This part ties a digital syringe's knob and plunger collet to the slide below them. x runs forward from the knob's seat; depths are below the syringe's axis.

- Knob: seats at x = 0, with an 8.4 mm pilot 2.5 mm long. Its M3 bolt draws the collet back with up to 100 N.
- Collet, drawn tight: 8.6 mm thick, tapering to 8.3 mm at a shoulder at x = 22, then a 5.4 mm square to 19. It opens 1 mm forward and must not turn.
- Steel cone ring: 9.96 mm spigot, 3 mm long, shoulder at 34.
- Slide: 2 mm thick, 11.5 to 23.5 deep, ending at x = 2.2; 1.5 mm cross holes at x = 4.5, 14.2 and 19.1 deep.
- Zero ring: 13 x 0.75 thread, front face near 16.6, braked by a rubber cord, 1.5 x 10 mm.
- Housing channel: 13.4 mm wide beyond x = 19.
- The thumb needs room behind a 12.8 mm wheel at x = 15.5, 28.75 deep.
- Loads: 7 N along the axis; 10 N sideways at x = -18.5.
- 2,000 yearly; ethanol wipes.

Tube, thread and arm in one piece suit a moulding. Acetal takes pressed pins, lets the zero ring turn easily and stands ethanol.

The tube is 11.8 mm outside at its front and 12.1 mm at the thread, so it stays at least 0.65 mm clear of the channel. A wall inside it, from x = 18 to 21, has a 5.6 mm square hole that keeps the collet from turning: 2 mm of the square sits in it when tight, and 1 mm when open. The wall stands 1 mm behind the tight collet's shoulder, so that the cone takes the pull. The collet's pull presses the steel ring against the tube's end.

The arm is a web 6 mm wide on a 1.5 mm rear plate; a solid arm, 12.2 x 7.2 mm, would sink as it cools. The slide's 2.04 mm slot leaves cheeks of 2 mm. Its floor takes the push, and two pins 4.9 mm apart stop the arm rocking. The knock turns this seat with 10 x 23 = 230 N mm and, from 16.65 mm above the middle of the pins, twists it with 10 x 16.65 = 167 N mm. Together that is 284 N mm, which is to be tested.

The cord's groove is 1.3 mm wide at its ends to pinch it, and 1.7 mm between, where it can bulge. The arm's lower front is hollowed for the thumb; otherwise only 2.4 mm would separate it from the wheel.

CAD program (build123d, mm):

```python
"""Carrier."""

from functools import cache
from math import radians, tan
from build123d import *

AXIS = 36.5  # height of barrel, carrier and knob
DRAFT = tan(radians(1))
RIB_DRAFT = tan(radians(0.6))
PIN_HOLE = 1.48
SLIDE_X = 10.5
SLIDE_L = 118.8
SLIDE_T = 2
ARM_PINS = [(127, 17.4), (127, 22.3)]
CARRIER_X, TUBE_L, TUBE_R, ARM_T, ARM_R, ARM_DROP, WEB_T = 131.5, 34, 5.9, 6.5, 6.1, 19.7, 6
RING_THREAD = 13
RING_PITCH = 0.75
THREAD_L = 11.5
LOCK_X, LOCK_Y, LOCK_D, LOCK_L = 114.3, 5.95, 1.5, 10  # a rubber cord let into the thread keeps the ring's setting
SPIGOT_D = 9.9
SPIGOT_L = 3
NOSE_BORE = 8.7
COLLET_X = 89.5
COLLET_L = 20
SQUARE = 5.4
PILOT_D = 8.4


def box(x0, x1, y0, y1, z0, z1):
    return Solid.make_box(x1 - x0, y1 - y0, z1 - z0, Plane((x0, y0, z0)))


def peg(d, root, tip, draft=0.0):
    """A round boss or hole of diameter d at its tip."""
    way = Vector(tip) - Vector(root)
    plane = Plane(root, z_dir=way)
    return Solid.make_cone(d / 2 + draft * way.length, d / 2, way.length, plane) if draft else Solid.make_cylinder(d / 2, way.length, plane)


@cache
def make_carrier():
    """About the centre of its rear face: tube, thread for the zero ring, and the arm that is pinned to the slide.
    Here x runs to the rear, so the brief's x is minus this one, and z runs up. Places among the constants count from the holder's front end and underside."""
    r, start, web, foot = RING_THREAD / 2, -ARM_T - THREAD_L, COLLET_X + COLLET_L + 1 - CARRIER_X, 15.6 - AXIS
    ridges = [(start + RING_PITCH * (k + t), depth) for k in range(int(THREAD_L / RING_PITCH)) for t, depth in ((0.1, r - 0.4), (0.45, r), (0.65, r), (1, r - 0.4))]
    with BuildPart() as carrier:
        with BuildSketch(Plane.YZ):
            Circle(ARM_R)
            Polygon((-ARM_R, 0), (-ARM_R, -ARM_DROP), (ARM_R, -ARM_DROP), (ARM_R, 0), align=None)
            with Locations((0, -ARM_DROP)):
                Circle(ARM_R)
        extrude(amount=-ARM_T - 0.7)
        with BuildSketch(Plane.XY.offset(-5)) as hollows:
            with Locations((-1.5, WEB_T / 2)):
                Rectangle(12, 12, align=(Align.MAX, Align.MIN))
            fillet(hollows.vertices(), 2.9)
            mirror(about=Plane.XZ)
        extrude(amount=-30, mode=Mode.SUBTRACT)
        add([box(-10, -ARM_T, -8, 8, -8, 8), peg(14, (-8.6, -8, foot - 7), (-8.6, 8, foot - 7)), box(-10, -1.6, -8, 8, -30, foot - 4)], mode=Mode.SUBTRACT)
        with BuildSketch():  # the thread's ridges stand as rings
            Polygon((-TUBE_L, 0), (-ARM_T + 0.1, 0), (-ARM_T + 0.1, r - 0.45), *ridges[::-1], (start, ARM_R - 0.05), (-TUBE_L, TUBE_R), align=None)
        revolve(axis=Axis.X)
        add([peg(SPIGOT_D, (-TUBE_L, 0, 0), (SPIGOT_L - TUBE_L, 0, 0)), peg(NOSE_BORE - 0.1, (-TUBE_L, 0, 0), (web, 0, 0), RIB_DRAFT),
             peg(PILOT_D - 0.2, (0, 0, 0), (web + 3, 0, 0), DRAFT),
             box(web - 1, web + 3.5, -SQUARE / 2 - 0.1, SQUARE / 2 + 0.1, -SQUARE / 2 - 0.1, SQUARE / 2 + 0.1)], mode=Mode.SUBTRACT)
        add(box(-10, SLIDE_X + SLIDE_L - CARRIER_X, -SLIDE_T / 2 - 0.02, SLIDE_T / 2 + 0.02, -30, -7.5), mode=Mode.SUBTRACT)
        # The lock strip's groove pinches its ends, and leaves it room to bulge between them
        add([box(LOCK_X - CARRIER_X + end, LOCK_X + LOCK_L - CARRIER_X - end, LOCK_Y - LOCK_D / 2, 8, -half, half)
             for end, half in ((-0.1, LOCK_D / 2 - 0.1), (1.2, LOCK_D / 2 + 0.1))], mode=Mode.SUBTRACT)
        add([peg(PIN_HOLE, (x - CARRIER_X, -8, z - AXIS), (x - CARRIER_X, 8, z - AXIS)) for x, z in ARM_PINS], mode=Mode.SUBTRACT)
    return carrier.part


result = make_carrier()
```
